Design the top and sides of a benchtop chiller's case. It drops over a chassis 124 mm wide and 190 mm long whose end walls rise 172.4 mm above the floor's underside. Eight M3 screws enter the chassis flanges, 8.5 mm from each end and 25 and 165 mm above that underside. Positions on top are x from the centreline and y from the front end. A filler cap of 29 mm diameter sits at (0, 29), with an upright grip 4 mm thick and 25 mm long in y that fingers must turn. A 31 × 17 mm display shows at (0, 165.5). Buttons of 3.5 mm diameter come through at x 0 and ±26.5, y 131. A controller board hangs from M3 standoffs at (−35, 124), (13, 124), (48, 124), (−35, 179) and (48, 179). The case is wiped clean and lifted by its sides. Yearly need: 1,000.

A plain U of 1.2 mm aluminium 5052-H32 needs only two bends and leaves the end walls to the chassis. It is cut by laser, so the odd openings need no tools, then bent and powder coated.

At 127 mm outside it has 0.3 mm of play on each side of the chassis. The top clears the end walls by 1.4 mm, so the screws set its height. Their holes are 3.8 mm, which takes up bending error.

The filler opening is 50 × 32 mm. The short way clears the cap by 1.5 mm; the long way leaves 23 mm on each side of the shut cap's grip for fingers. The display opening is 33 × 19 mm, 1 mm larger all round than the visible area. Keys get 4.5 mm holes. Five 4.2 mm holes take clinched standoffs, so no screw heads show on top.

The part in CadQuery (millimetres):

```python
"""Cover. z = 0 is the bench, FOOT_H below the underside of the chassis floor; y = 0 is the front end."""

import cadquery as cq

WIDTH, LENGTH, HEIGHT = 127, 190, 178
SHEET = 1.2
COVER_R = 1.8
FOOT_H = 3
SIDE_SCREWS = [(y, z) for y in (8.5, LENGTH - 8.5) for z in (28, 168)]
M4_CLEAR = 4.5
COVER_CLEAR = 3.8
CLINCH_HOLE = 4.2
FILL_Y, FILL_OPENING = 29, (50, 32)
KEYS = [(x, 131) for x in (-26.5, 0, 26.5)]
WINDOW, WINDOW_Y = (31, 17), 165.5
STANDOFFS = [(-35, 124), (13, 124), (48, 124), (-35, 179), (48, 179)]


def bent_block(width, top, radius):
    """Block from the underside of the chassis floor up to top, with its two long upper edges rounded."""
    return (
        cq.Workplane("XY", origin=(0, 0, FOOT_H))
        .box(width, LENGTH, top - FOOT_H, centered=(True, False, False))
        .edges("|Y and >Z")
        .fillet(radius)
    )


def opening(y, width, length, radius):
    """Cutter for a rounded rectangular opening in the top."""
    return (
        cq.Workplane("XY", origin=(0, y, HEIGHT - SHEET))
        .rect(width, length)
        .extrude(SHEET)
        .edges("|Z")
        .fillet(radius)
    )


cover = bent_block(WIDTH, HEIGHT, COVER_R + SHEET).cut(
    bent_block(WIDTH - 2 * SHEET, HEIGHT - SHEET, COVER_R)
)

side_holes = (
    cq.Workplane("YZ")
    .pushPoints(SIDE_SCREWS)
    .circle(COVER_CLEAR / 2)
    .extrude(WIDTH, both=True)
)
cover = cover.cut(side_holes)

cover = cover.cut(opening(FILL_Y, *FILL_OPENING, 0.6))
cover = cover.cut(opening(WINDOW_Y, WINDOW[0] + 2, WINDOW[1] + 2, 1))

top_holes = (
    cq.Workplane("XY", origin=(0, 0, HEIGHT))
    .pushPoints(KEYS)
    .circle(M4_CLEAR / 2)
    .pushPoints(STANDOFFS)
    .circle(CLINCH_HOLE / 2)
    .extrude(-SHEET)
)
cover = cover.cut(top_holes)

result = cover
```
